Two arms carry a sprayer's boom and swing on 12 mm pins, from 29° below level to 26° above. From the pin's axis, the near face of the boom's 30 mm high cross beam is 365 mm away, and the pin runs in two plastic bushes of 14 mm outside diameter with 1 mm flanges, set from either side between cheeks 34.5 mm apart; a cap plate lies 31 mm above the axis and reaches 22 mm to each side of it. Each arm takes 750 N along its length and, with one half of the boom folded on rough ground, 150 N across at the pin, in chemical spray; 200 are needed a year.

The load across the pin bends the arm most where it meets the beam: 150 N × 0.365 m = 55 N m. A 30 × 30 × 2 box tube in S355 has about 1,870 mm³ with its rounded corners, so it bears 29 MPa, plus 3 MPa from the pull. Its height matches the beam's, which gives a weld on all four sides.

Box tube also suits the pivot. It is 30 mm wide, and with two 1 mm flanges it fills 32 of the 34.5 mm between the cheeks, which leaves room for paint and welding errors. Each side wall has a 14 mm hole for its bush.

The piece is sawn square at 385 mm: 365 to the beam and a 20 mm tail behind the pin. The tail leaves 13 mm of metal behind the hole. Its corner is 25 mm from the axis, so it passes under the cap plate at every angle.

The model, in CadQuery:

```python
"""Boom link."""

import cadquery as cq

BOOM_TUBE = (40, 30, 2)
LINK_TUBE = (30, 30, 2)
LINK_TAIL = 20
BEAM_Y = -385
BEAM_FACE = BEAM_Y + BOOM_TUBE[0] / 2
PIVOT_BUSH = (12, 14, 9, 20, 1)


def rod(d, start, end):
    """A round bar or hole from one point to another."""
    way = cq.Vector(end) - cq.Vector(start)
    return cq.Workplane(cq.Plane(start, normal=way)).circle(d / 2).extrude(way.Length)


def box_tube(size, length):
    w, h, wall = size
    outer = cq.Workplane("XY").rect(w, h).extrude(length).edges("|Z").fillet(1.5 * wall)
    bore = (
        cq.Workplane("XY")
        .rect(w - 2 * wall, h - 2 * wall)
        .extrude(length)
        .edges("|Z")
        .fillet(0.5 * wall)
    )
    return outer.cut(bore)


LINK_HOLE = (PIVOT_BUSH[1], (-18, 0, 0), (18, 0, 0))

link = (
    box_tube(LINK_TUBE, LINK_TAIL - BEAM_FACE)
    .translate((0, 0, -LINK_TAIL))
    .cut(rod(*LINK_HOLE))
)

result = link
```
